At the rear of a 250 g drone, one piece carries two antennas and two receivers. The datum is the aircraft's centre at deck height, y towards the tail. It fixes to two 4 mm posts at (±16, 46.3), open from above, without tools. The antennas have 2.8 mm stems that start at (±4.2, 49, 7.6) and point outwards, 31.5 degrees towards the tail and 37.5 degrees upwards; the plugs on their 1.1 mm leads are too big to thread through. A satellite receiver, 12 x 16 x 4.5 mm, lies 2.5 mm up with its rear end at y = 76.8 and must see the sky. A control receiver, 10 x 10 x 1 mm with a ceramic antenna 3.6 mm high on its underside, hangs below at y = 55.6, with wires going up. Within 6.3 mm of the centre line the deck ends before y = 48. A hand may press down with 30 N at y = 77.8. Storage reaches 70 °C. 300 a year.

Slanted sockets, pockets on two faces and upright sleeves in one piece call for sintering, and PA12 is tough enough for a hand.

Two sleeves 10.7 mm high, reamed to 3.96 mm with a land at each end, push on to the posts and stand on the deck. Their height matters: the hand's 945 N mm reaches the posts as a couple across it.

A tongue 15.2 mm wide and 6.3 mm deep runs back to y = 80. Its weakest section is where the upper and lower pockets meet, at y = 60.7: 30 N x 17 mm / 27 mm³ = 19 MPa.

The satellite receiver stands 0.7 mm proud of its pocket. The control receiver sits in a recess below, with a rim 1.5 mm deep round it, which starts at y = 49.3, behind the deck. The rim guards the board only: the ceramic antenna stands 2.1 mm below it. Each antenna socket is 7 mm long and slit 1.4 mm wide, so the lead is laid in sideways. Peelable elastic glue holds the stems and both receivers. A channel takes the leads and wires forward.

The part in CadQuery (millimetres):

```python
"""Tail mount. Slides over both rear standoffs, down to the deck. Here z = 0 is the floor; the deck, from which the brief measures, lies at DECK_Z = 9.5."""

from math import acos, cos, radians, sin, tan
import cadquery as cq

HEAD_H = 2
BOTTOM_T = 1.5
ARM_T = 4
MIDDLE_T = 2
BOTTOM_Z = HEAD_H
ARM_Z = BOTTOM_Z + BOTTOM_T
MIDDLE_Z = ARM_Z + ARM_T
DECK_Z = MIDDLE_Z + MIDDLE_T
PLAY = 0.2
GLUE_LINE = 0.15
SLEEVE_BORE, SLEEVE_RELIEF, SLEEVE_LAND, SLEEVE_LEAD = 3.96, 4.3, 1.8, 0.4
TAIL_X, TAIL_Y = 16, 46.3
SIDES = (1, -1)
TAIL_POSTS = [(s * TAIL_X, TAIL_Y) for s in SIDES]
RX, RX_Y, RX_SINK, RX_GUARD = (10, 10, 1), 55.6, 1, (1.1, 1.5)  # the control receiver hangs under the tail's tongue, clear of the frame
RX_WIRE_Y = RX_Y - RX[1] / 2 + 1
SLEEVE_D = 6
TAIL_H, TONGUE_HALF, TONGUE_END, GPS_Z, CHANNEL_Z = 10.7, 7.6, 80, 12, 13.2
TONGUE_Z, TONGUE_H = DECK_Z, 6.3
GPS, GPS_END = (12, 16, 4.5), 76.8
ANTENNA_FOOT, ANTENNA_RISE, ANTENNA_SWEEP = (4.2, 49, 17.1), 37.5, 31.5
STEM_D = 2.8
SOCKET_D, SOCKET_L, SOCKET_SLIT = 6.4, 7, 1.4  # an antenna's lead is laid in through the slit, so that its plug need not pass


def outline(corners, z):
    """A closed wire through (x, y, radius) corners, at height z."""
    bends = []
    for before, (x, y, radius), after in zip(corners[-1:] + corners[:-1], corners, corners[1:] + corners[:1]):
        tip = cq.Vector(x, y)
        a, b = (cq.Vector(*before[:2]) - tip).normalized(), (cq.Vector(*after[:2]) - tip).normalized()
        half = acos(max(-1, a.dot(b))) / 2
        run = radius / tan(half)
        bends.append((tip + a * run, tip + (a + b).normalized() * (radius / sin(half) - radius), tip + b * run) if radius else (tip, None, tip))
    path = cq.Workplane(origin=(0, 0, z)).moveTo(bends[0][2].x, bends[0][2].y)
    for start, middle, end in bends[1:] + bends[:1]:
        path = path.lineTo(start.x, start.y)
        if middle is not None:
            path = path.threePointArc((middle.x, middle.y), (end.x, end.y))
    return path.close()


def both_sides(half):
    """The corners of a symmetric outline, from those of its +x half."""
    return half + [(-x, y, r) for x, y, r in half[::-1] if x]


def turned(x, y, angle):
    return x * cos(radians(angle)) - y * sin(radians(angle)), x * sin(radians(angle)) + y * cos(radians(angle))


def lathe(points):
    """A round piece, from its half section (radius, height)."""
    return cq.Workplane("XZ").polyline(points).close().revolve(360, (0, 0, 0), (0, 1, 0))


def sleeve_core(length, bore=SLEEVE_BORE):
    """What a sleeve's bore takes away, from its lower mouth up."""
    land, relief, taper = bore / 2, SLEEVE_RELIEF / 2, 0.3
    return lathe([(0, 0), (land + SLEEVE_LEAD, 0), (land, SLEEVE_LEAD), (land, SLEEVE_LAND), (relief, SLEEVE_LAND + taper), (relief, length - SLEEVE_LAND - taper),
                  (land, length - SLEEVE_LAND), (land, length), (0, length)])


def antenna_plane(side):
    x, y = turned(cos(radians(ANTENNA_RISE)), 0, ANTENNA_SWEEP)
    return cq.Plane(origin=(side * ANTENNA_FOOT[0], *ANTENNA_FOOT[1:]), xDir=(-side * y, x, 0), normal=(side * x, y, sin(radians(ANTENNA_RISE))))


channel, (guard, drop) = 2 * ANTENNA_FOOT[0] - 1, RX_GUARD
mount = cq.Workplane(origin=(0, 0, DECK_Z)).pushPoints(TAIL_POSTS).circle(SLEEVE_D / 2).extrude(TAIL_H)
mount = mount.union(
    outline(both_sides([(9, 47, 6), (TAIL_X, TAIL_Y - 1, 0), (TAIL_X + 0.6, TAIL_Y + 2.9, 0), (9, 51, 6)]), DECK_Z).extrude(TAIL_H)
)
mount = mount.union(
    outline(
        both_sides([(6, 48.2, 0), (11, 49.4, 0), (11, 50.4, 0), (TONGUE_HALF, 51.4, 2.5), (TONGUE_HALF, TONGUE_END - 0.8, 1), (0, TONGUE_END + 0.4, 30)]),
        TONGUE_Z,
    ).extrude(TONGUE_H)
)

# the control receiver's pocket, in a rim that guards its board
mount = mount.union(
    cq.Workplane(origin=(0, RX_Y, TONGUE_Z)).rect(RX[0] + 2 * (PLAY + guard), RX[1] + 2 * (PLAY + guard)).extrude(-drop)
)
mount = mount.cut(
    cq.Workplane(origin=(0, RX_Y, TONGUE_Z + RX_SINK)).rect(RX[0] + 2 * PLAY, RX[1] + 2 * PLAY).extrude(-(RX_SINK + drop))
)
mount = mount.cut(cq.Workplane(origin=(0, RX_WIRE_Y, CHANNEL_Z)).rect(4, 1.6).extrude(-TONGUE_H))

for s in SIDES:
    mount = mount.union(cq.Workplane(antenna_plane(s)).circle(SOCKET_D / 2).extrude(SOCKET_L))
for s in SIDES:
    socket = cq.Workplane(antenna_plane(s))
    mount = mount.cut(socket.circle(STEM_D / 2 + GLUE_LINE).extrude(2 * SOCKET_L))
    mount = mount.cut(cq.Workplane(antenna_plane(s)).circle(0.9).extrude(-3))
for s in SIDES:
    mount = mount.cut(
        cq.Workplane(antenna_plane(s)).workplane(offset=-3).center(s * SOCKET_D / 2, 0).rect(SOCKET_D, SOCKET_SLIT).extrude(SOCKET_L + 4)
    )

# the way for the aerial leads and the receivers' wires
mount = mount.cut(cq.Workplane(origin=(0, ANTENNA_FOOT[1], CHANNEL_Z)).rect(channel, 10).extrude(TAIL_H))
mount = mount.cut(
    cq.Workplane(origin=(0, GPS_END - GPS[1] / 2, GPS_Z)).rect(GPS[0] + 2 * PLAY, GPS[1] + 2 * PLAY).extrude(TONGUE_H)
)
mount = mount.cut(
    cq.Workplane(origin=(0, (GPS_END + TAIL_Y) / 2, CHANNEL_Z)).rect(channel, GPS_END - TAIL_Y).extrude(TONGUE_H)
)
for x, y in TAIL_POSTS:
    mount = mount.cut(sleeve_core(TAIL_H).translate((x, y, DECK_Z)))

result = mount
```
